900 of these sliding jaws are needed a year for a 100 mm air chuck; sizes are from the chuck's axis and the slot's floor, with the jaw fully out. It moves 1.6 mm inward in a T-slot hardened on floor and roof, 16 mm wide above a space 30.6 mm wide and 6 mm high, and grips with 1,390 N at 33 mm above the chuck's face, which lies at height 19; a 30 mm sleeve drives it by a groove 10 mm wide and 2.8 mm deep with 0.8 mm corner radii and a 5 mm mouth, tilted 14° outward going down, its floor at radius 6.5 at height 15.5, round a fixed 10 mm tube. A 38 mm cover, notched for jaws, has its underside at height 16, and bolted top jaws need three 1/8 inch pins, 4 mm proud, at radii 21.6, 34.3 and 47, with M5 screws midway, through whose threads grease must reach slides and wedge despite coolant and dust.

Sliding under a tipping load calls for a hard skin on a tough core: 16MnCr5, milled from flat bar, case-hardened and ground where it slides or locates.

The neck is 15.96 mm wide and guides the jaw; the 30 mm flange has side clearance and bears on floor and roof. Because the load falls on the flange's ends, their edges are chamfered or ramped. The top stands at 19.2 mm, 0.2 mm proud, so a bolted top jaw clears the housing. Inside radius 19 it steps down to 15.7 mm, under the cover.

The T-head is 8.4 mm wide and 2.76 mm thick on a 4 mm web. It is loose sideways in its groove, so the neck alone guides. It starts 1.8 mm down the slope to miss the tube when closed.

Drillings lead from the outer M5 thread to grooves on both faces of the flange, and from the inner one to the wedge.

The part in build123d (millimetres):

```python
"""Master jaw. As it stands when open: the origin lies on the chuck's axis, at the height of the slot's floor."""

from math import asin, cos, degrees, radians, sin, tan
from build123d import *

OUTER_D = 100
CYLINDER_H = 31
BODY_H = 32
HEIGHT = CYLINDER_H + BODY_H
RIM_CHAMFER = 0.4
EDGE = 0.2  # broken edges of slots, jaws and holes
PLAY = 0.04
BOSS_Z = 1.5
JAW_TAP = (5, 0.8, 4.2, 10, 13)
DRILL_POINT = 140
PISTON_Z = CYLINDER_H + BOSS_Z  # its top, with the jaws open
SOCKET_DEPTH = 5
NECK_W, NECK_H = 16, 13
FLANGE_W, FLANGE_H = 30, 6
CORNER_RADIUS = 0.5  # in the slots' corners and the jaw's step, against cracks in the quench
UNDERCUT_H, UNDERCUT_DEPTH, UNDERCUT_SILL = 0.9, 0.3, 0.1  # grinding relief at the root of the jaw's neck
SLOT_H = NECK_H + FLANGE_H
SLOT_Z = HEIGHT - SLOT_H
JAW_PROUD = 0.2  # a bolted top jaw clears body and cover
JAW_H = SLOT_H + JAW_PROUD
JAW_FACE_R = 19
PIN_D, PIN_L, PIN_PROUD = 3.18, 9.5, 4  # ASME B18.8.2 dowel, 1/8 x 3/8 inch
PIN_PRESS = 0.01  # in ground holes; more could crack the hardened walls at the inner pin (1 mm, above the step) and the outer one (1.4 mm)
PIN_PITCH, MIDDLE_PIN_R = 12.7, 34.3
PIN_RADII = [MIDDLE_PIN_R + k * PIN_PITCH for k in (-1, 0, 1)]
JAW_TAP_RADII = [MIDDLE_PIN_R + k * PIN_PITCH / 2 for k in (-1, 1)]
REAM_RUN_OUT = 2  # pin holes go so much deeper than their pins
END_CHAMFER = 0.3  # outer end, against floor and roof
END_CHAMFER_Y = 9  # the upper one runs out beside the neck
NOSE_LEAD = 0.8  # inner end: a 30 degree lead-in on neck and flange
HEEL_R, HEEL_LIFT = 19.5, 0.5  # within this radius the underside stands off the floor, behind a 30 degree ramp
HEEL_RAMP = HEEL_LIFT / tan(radians(30))
GREASE_D, GREASE_DEPTH = 2, 0.5  # holes and round-bottomed grooves
GREASE_Y, GREASE_FROM, GREASE_TO = 11.5, 24, 44
WEDGE_FEED_D, WEDGE_FEED_AT, WEDGE_FEED_L = 1.8, 12.5, 17.5  # down the wedge's face, and square to it
COVER_H = 3
STEP_GAP = 0.3  # between the cover and the jaw's step under it
JAW_STEP_Z = SLOT_H - COVER_H - STEP_GAP
WEDGE_ANGLE = 14
WEDGE_R = 6.5  # of the groove's floor at the sleeve's top
GROOVE_H = 2.8
HEAD_W, HEAD_START, HEAD_LEAD = 8.4, 1.8, 0.4  # the jaw's T-head begins so far down the slope, clear of the cover's tube
WEB_W, WEB_RADIUS = 4, 0.5
NOSE_L = 8.5  # T-head and web, square to the wedge
SLEEVE_Z = PISTON_Z - SOCKET_DEPTH
SLEEVE_H = 32
WEDGE_TOP = SLEEVE_Z + SLEEVE_H - SLOT_Z  # above the slots' floor


def wedge_plane(top, angle=0):
    """A groove's floor: from its upper edge at height top, x runs down the slope and z stands out of it."""
    a = radians(WEDGE_ANGLE)
    return Plane(Rot(0, 0, angle) * Plane((WEDGE_R, 0, top), x_dir=(sin(a), 0, -cos(a)), z_dir=(cos(a), 0, sin(a))).location)


def down_slope(drop, out=0):
    """How far down the wedge's slope a point lies that is drop below the sleeve's top and stands out from the groove's floor."""
    a = radians(WEDGE_ANGLE)
    return (drop + out * sin(a)) / cos(a)


def turned(outline):
    """The solid that an outline of (radius, z) sweeps about z."""
    with BuildPart() as solid:
        with BuildSketch(Plane.XZ):
            Polygon(*outline, align=None)
        revolve(axis=Axis.Z)
    return solid.part


def drilled(d, depth, mouth=0):
    """A blind hole below z = 0, with the drill's point and a chamfered mouth."""
    point = d / 2 / tan(radians(DRILL_POINT / 2))
    return turned([(0, 0), (d / 2 + mouth, 0), *([(d / 2, -mouth)] if mouth else []), (d / 2, -depth), (0, -depth - point)])


def tapped(tap):
    """A blind tapped hole below z = 0."""
    d, _, drill_d, depth, drill_depth = tap
    point = drill_d / 2 / tan(radians(DRILL_POINT / 2))
    return turned([(0, 0), (d / 2 + 0.1, 0), (d / 2, -0.1), (d / 2, -depth), (drill_d / 2, -depth), (drill_d / 2, -drill_depth), (0, -drill_depth - point)])


def grease_groove(length):
    """What a ball cutter sweeps along x, about the origin, to leave a groove below z = 0."""
    centre = (0, 0, GREASE_D / 2 - GREASE_DEPTH)
    with BuildPart() as groove:
        with BuildSketch(Plane(centre)):
            SlotCenterToCenter(length, GREASE_D)
            split(bisect_by=Plane.XZ)
        revolve(axis=Axis(centre, (1, 0, 0)))
    return groove.part


r, gap = OUTER_D / 2, PLAY / 2
neck, flange, shoulder, heel = NECK_W / 2 - gap, FLANGE_W / 2, FLANGE_H - gap, gap + HEEL_LIFT
wedge = wedge_plane(WEDGE_TOP)
with BuildPart() as jaw:
    with BuildSketch(Plane.YZ):
        half = [(flange - EDGE, gap), (flange, gap + EDGE), (flange, shoulder - EDGE), (flange - EDGE, shoulder),
                (neck, shoulder), (neck, shoulder + UNDERCUT_SILL), (neck - UNDERCUT_DEPTH, shoulder + UNDERCUT_SILL), (neck - UNDERCUT_DEPTH, shoulder + UNDERCUT_H),
                (neck, shoulder + UNDERCUT_H), (neck, JAW_H - EDGE), (neck - EDGE, JAW_H)]
        Polygon(*half, *[(-y, z) for y, z in reversed(half)], align=None)
    extrude(amount=r)

    # The outer end follows the body's curve; the inner end steps down under the cover and up off the floor
    add(turned([(0, 0), (r - END_CHAMFER - gap, 0), (r, END_CHAMFER + gap), (r, JAW_H - RIM_CHAMFER), (r - RIM_CHAMFER, JAW_H), (0, JAW_H)]), mode=Mode.INTERSECT)
    for side in (1, -1):
        with BuildSketch(Plane.XZ.rotated((0, 0, side * degrees(asin(END_CHAMFER_Y / r))))):
            Polygon((r - 2 * END_CHAMFER, shoulder + END_CHAMFER), (r + END_CHAMFER, shoulder - 2 * END_CHAMFER), (r + END_CHAMFER, shoulder + END_CHAMFER), align=None)
        revolve(axis=Axis((0, 0, 0), (0, 0, side)), revolution_arc=30, mode=Mode.SUBTRACT)
    with BuildSketch(Plane.XZ):
        with Locations((0, JAW_STEP_Z)):
            RectangleRounded(2 * JAW_FACE_R, SLOT_H, CORNER_RADIUS, align=(Align.CENTER, Align.MIN))
        Polygon((0, gap), (HEEL_R + HEEL_RAMP, gap), (HEEL_R, heel), (0, heel), align=None)
    extrude(amount=FLANGE_W, both=True, mode=Mode.SUBTRACT)

    # Inclined T-head on a web with rounded roots
    head, web, back = HEAD_W / 2, WEB_W / 2, GROOVE_H - gap
    with BuildSketch(Plane(wedge.origin, x_dir=wedge.y_dir, z_dir=wedge.x_dir)) as around:
        half = [(head - HEAD_LEAD, gap), (head, gap + HEAD_LEAD), (head, back), (web, back), (web, NOSE_L), (FLANGE_W, NOSE_L), (FLANGE_W, -SLOT_H)]
        Polygon(*half, *[(-y, z) for y, z in reversed(half)], align=None)
        fillet(around.vertices().sort_by(lambda v: abs(v.X))[:4], WEB_RADIUS)
    extrude(amount=2 * SLOT_H, both=True, mode=Mode.SUBTRACT)
    foot = down_slope(WEDGE_TOP - heel)
    with BuildSketch(Plane(wedge.origin, x_dir=wedge.x_dir, z_dir=-wedge.y_dir)):
        Polygon((HEAD_START, -1), (HEAD_START, NOSE_L), (-SLOT_H, NOSE_L), (-SLOT_H, -1), align=None)
        Polygon((foot - HEAD_LEAD, 0), (foot + 1, 0), (foot + 1, HEAD_LEAD + 1), align=None)
    extrude(amount=head + 1, both=True, mode=Mode.SUBTRACT)

    # Lead-in on the neck's sides and the flange's top
    with BuildSketch(wedge.offset(NOSE_L + NOSE_LEAD)):
        with Locations(*[(down_slope(WEDGE_TOP - shoulder, NOSE_L + NOSE_LEAD), side * (neck + NECK_W / 2)) for side in (1, -1)]):
            Rectangle(SLOT_H, NECK_W, align=(Align.MAX, Align.CENTER))
    extrude(amount=-2 * NOSE_LEAD, taper=-30, mode=Mode.SUBTRACT)

    # Top jaw interface: three 1/8 inch pins and two M5 threads at 1/4 inch pitch
    with Locations(*[(x, 0, JAW_H) for x in PIN_RADII]):
        add(drilled(PIN_D - PIN_PRESS, PIN_L - PIN_PROUD + REAM_RUN_OUT, EDGE), mode=Mode.SUBTRACT)
    with Locations(*[(x, 0, JAW_H) for x in JAW_TAP_RADII]):
        add(tapped(JAW_TAP), mode=Mode.SUBTRACT)

    # Grease ways: from the outer thread down, across and up through the flange; from the inner one to the wedge
    feed_x, middle, lengthwise = JAW_TAP_RADII[1], (GREASE_FROM + GREASE_TO) / 2, grease_groove(GREASE_TO - GREASE_FROM)
    with Locations(*[(feed_x, y) for y in (-GREASE_Y, 0, GREASE_Y)]):
        Hole(GREASE_D / 2)
    with Locations(*[(middle, y, shoulder) for y in (-GREASE_Y, GREASE_Y)]):
        add(lengthwise, mode=Mode.SUBTRACT)
    with Locations(*[(middle, y, gap) for y in (-GREASE_Y, 0, GREASE_Y)]):
        add(lengthwise, rotation=(180, 0, 0), mode=Mode.SUBTRACT)
    with Locations((feed_x, 0, gap)):
        add(grease_groove(2 * GREASE_Y - GREASE_DEPTH), rotation=(180, 0, 90), mode=Mode.SUBTRACT)
    with Locations(wedge.location * Pos(WEDGE_FEED_AT, 0, 0)):
        add(drilled(WEDGE_FEED_D, WEDGE_FEED_L), rotation=(180, 0, 0), mode=Mode.SUBTRACT)

result = jaw.part
```
